- Upright pivot on which a saw head swings 33° each way, slowly, at about 5°/s.
- Datum: outer face of the lower lug; lengths run upward.
- Two lugs on the head, each 25 mm thick, bored 70.1 mm, outer faces at 0 and 525 mm.
- Between them, two greased bronze bushes on the carrying side: bore 70.0 mm, 70 mm long, centred at 66 and 459 mm. Their flanges take the upright weight.
- A 10 mm cap on each lug, held by one central M12 × 30 countersunk screw, must clamp against the lug.
- Head laid flat: 23.3 kN across the pin, acting 1.2 m from its middle along the axis.
- Swivel cylinder, between the head and the carrying side at 445 mm: up to 125 kN across the pin when it drives, and 163 kN before its relief valve opens when the head is forced round.
- 6 a year, in grit and water.

The swivel cylinder sets the strength. At 163 kN the upper lug carries 163 × (445 - 12.5) / 500 = 141 kN, 53.5 mm from the bush's centre, so the pin bends with 7.5 kNm. At 69.9 mm diameter that is 225 MPa. The bush sees about 157 kN on 70 × 70 mm, or 32 MPa.

With the head laid flat, one lug carries 23.3 × (0.5 + 1.2 / 0.5) = 68 kN, which bends the pin with 3.6 kNm, or 108 MPa. The bush sees about 83 kN, or 17 MPa. If both loads fell on one end and the same way, the pin would see 333 MPa and the bush 49 MPa, which bronze bears while it hardly turns.

Quenched and tempered, 42CrMo4 yields at about 650 MPa in this size, nearly twice the worst stress, and its surface can be induction hardened and ground to withstand grit in the grease. The diameter leaves 0.1 mm of play in the bushes.

The pin is plain, turned from bar, with 1 mm chamfers to enter the bushes. It is 524.8 mm long, 0.2 mm shorter than the lugs are apart, so the caps clamp on the lugs and not on the pin. Each end has an M12 thread 26 mm deep; the screw enters 20 mm.

CAD program (build123d, mm):

```python
"""Kingpin, drawn about its middle, which stands 262.5 mm above the brief's datum; z runs upward."""

import math
from build123d import *

PITCH = {4: 0.7, 6: 1, 8: 1.25, 10: 1.5, 12: 1.75, 16: 2}
LEAD_IN = 1
PIN_PLAY = 0.1
PIN_SHORT = 0.2  # of the lugs' outer faces, so that the caps clamp
PIN_TAP, PIN_DRILL = 26, 33
KING_D = 70
KING_Z = (-370, 155)  # the lugs' outer faces, as heights on the head; only their distance counts here


def profile(corners):
    """A flat outline with its corner radii."""
    points = [c[:2] for c in corners]
    clockwise = sum(a[0] * b[1] - a[1] * b[0] for a, b in zip(points, points[1:] + points[:1])) < 0
    with BuildSketch() as sketch:
        Polygon(*(points[::-1] if clockwise else points), align=None)
        for x, y, *radius in corners:
            if radius:
                fillet(sketch.vertices().sort_by_distance((x, y, 0))[0], radius[0])
    return sketch.sketch


def tapped_hole(size, tap, drill):
    """Half the section of a blind tapped hole that goes down from z = 0, with its drill point."""
    core = (size - PITCH[size]) / 2
    return Plane.XZ * profile([(0, 0), (size / 2 + 0.5, 0), (size / 2, -0.5), (size / 2, -tap), (core, -tap), (core, -drill), (0, -drill - core * math.tan(math.radians(20)))])


KINGPIN_L = KING_Z[1] - KING_Z[0] - PIN_SHORT
diameter = KING_D
length = KINGPIN_L

with BuildPart() as pin:
    Cylinder((diameter - PIN_PLAY) / 2, length)
    chamfer(pin.edges().filter_by(GeomType.CIRCLE), LEAD_IN)
    for end in (Pos(0, 0, length / 2), Pos(0, 0, -length / 2) * Rot(180, 0, 0)):
        revolve(end * tapped_hole(12, PIN_TAP, PIN_DRILL), Axis.Z, mode=Mode.SUBTRACT)

result = pin.part
```
